A contactor's forked lever closes a switch by lifting this part, which passes the force to a spring. Heights start at the steel disc, 36 mm across, on which it rests. The fork enters from behind and needs a slot 7.5 mm high, open at the back and both sides, round a neck at most 16.5 mm wide; it lifts with up to 190 N. The spring, 32 mm outside and 26.4 mm inside, stands on the part at 9.5 mm and must stay centred. A steel hexagon, 11 mm across flats, runs up the axis; the part slides on it, keeps its heading by it, and must meet its 16 mm wide shoulder, at 16 mm, after 2 mm of lift. It works indoors beside live metal, and 12,000 are made each year.

Sliding on steel, insulating and a shape with a slot all point to a moulding. I choose flame-retardant PBT with 30% glass for stiffness under the fork.

A 2 mm plate over the 7.5 mm slot takes the lift and puts the spring's seat at 9.5 mm. It is 37 mm wide and square at the back, which gives the fork's prongs more to bear on, with a 3 × 1.1 mm lead-in underneath.

A hub 16.5 mm wide stands on the disc, and a keel of the same width runs from it to the front. The keel is hollowed to 2 mm walls so that it does not sink, and its underside slopes up at the front. The hub ends at 14 mm, 2 mm below the shoulder. A rim 4.5 mm high, 33.6 mm inside at its foot, keeps the spring centred.

The hexagonal bore is 11.2 mm at the top of the plate, where the mould parts, and opens by 0.5 degrees both ways.

The part in CadQuery (millimetres):

```python
"""Drive piece. The contactor's fork straddles the keel and lifts the plate; z = 0 rests on the bottom disc."""

from math import cos, radians, tan
import cadquery as cq

DRAFT, BORE_DRAFT = 1, 0.5  # degrees, on the mouldings
DRIVE_D, DRIVE_WALL, DRIVE_RIM_T, DRIVE_RIM_H = 37, 2, 1.7, 4.5
FORK_GAP, KEEL_W, KEEL_FLAT, KEEL_ANGLE = 7.5, 16.5, 7, 27
DRIVE_H = FORK_GAP + DRIVE_WALL + DRIVE_RIM_H
LEAD_IN_L, LEAD_IN_H, DRIVE_FILLET = 3, 1.1, 0.5
SPACER_AF = 11
SPACER_PLAY = 0.2

r = DRIVE_D / 2
plate_bottom = cq.Workplane("XY", origin=(0, 0, FORK_GAP))
plate_top = cq.Workplane("XY", origin=(0, 0, FORK_GAP + DRIVE_WALL))

keel = (
    plate_bottom.center(0, -r)
    .slot2D(DRIVE_D + KEEL_W, KEEL_W, 90)
    .extrude(-FORK_GAP, taper=DRAFT)
    .intersect(plate_bottom.circle(r).extrude(-FORK_GAP, taper=DRAFT))
)

# hollow in the keel
hollow = (
    plate_bottom.center(0, -r)
    .rect(KEEL_W - 2 * DRIVE_WALL, DRIVE_D)
    .extrude(-FORK_GAP, taper=-DRAFT)
    .intersect(plate_bottom.circle(r - DRIVE_WALL).extrude(-FORK_GAP, taper=-DRAFT))
    .cut(plate_bottom.circle(KEEL_W / 2).extrude(-FORK_GAP, taper=DRAFT))
)

# sloped underside
slope = (
    cq.Workplane("YZ")
    .polyline([(-KEEL_FLAT, 0), (-r, (r - KEEL_FLAT) * tan(radians(KEEL_ANGLE))), (-r, 0)])
    .close()
    .extrude(r, both=True)
)

# plate, square at the back
plate = (
    plate_bottom.moveTo(-r, 0)
    .lineTo(-r, r)
    .lineTo(r, r)
    .lineTo(r, 0)
    .threePointArc((0, -r), (-r, 0))
    .close()
    .extrude(DRIVE_WALL)
)

# lead-in for the fork
lead_in = (
    cq.Workplane("YZ")
    .polyline([(r - LEAD_IN_L, FORK_GAP), (r, FORK_GAP), (r, FORK_GAP + LEAD_IN_H)])
    .close()
    .extrude(r, both=True)
)

# rim round the spring, and hub
rim = (
    plate_top.circle(r)
    .extrude(DRIVE_RIM_H, taper=DRAFT)
    .cut(plate_top.circle(r - DRIVE_RIM_T).extrude(DRIVE_RIM_H, taper=-DRAFT))
)
hub = plate_top.circle(KEEL_W / 2).extrude(DRIVE_RIM_H, taper=DRAFT)

# bore, drafted both ways from the parting
bore_d = (SPACER_AF + SPACER_PLAY) / cos(radians(30))
bore_end_d = (SPACER_AF + SPACER_PLAY + 2 * DRIVE_H * tan(radians(BORE_DRAFT))) / cos(radians(30))
bore = (
    cq.Workplane("XY", origin=(0, 0, FORK_GAP + DRIVE_WALL - DRIVE_H))
    .polygon(6, bore_end_d)
    .workplane(offset=DRIVE_H)
    .polygon(6, bore_d)
    .workplane(offset=DRIVE_H)
    .polygon(6, bore_end_d)
    .loft(ruled=True)
)

# foot of the hub, on the plate
hub_foot = cq.selectors.BoxSelector(
    (-KEEL_W, -KEEL_W, FORK_GAP + DRIVE_WALL / 2),
    (KEEL_W / 2 + 1, KEEL_W / 2 + 1, DRIVE_H - DRIVE_RIM_H / 2),
    boundingbox=True,
)

result = (
    keel.cut(hollow)
    .cut(slope)
    .union(plate)
    .cut(lead_in)
    .union(rim)
    .union(hub)
    .edges(hub_foot)
    .fillet(DRIVE_FILLET)
    .cut(bore)
)
```
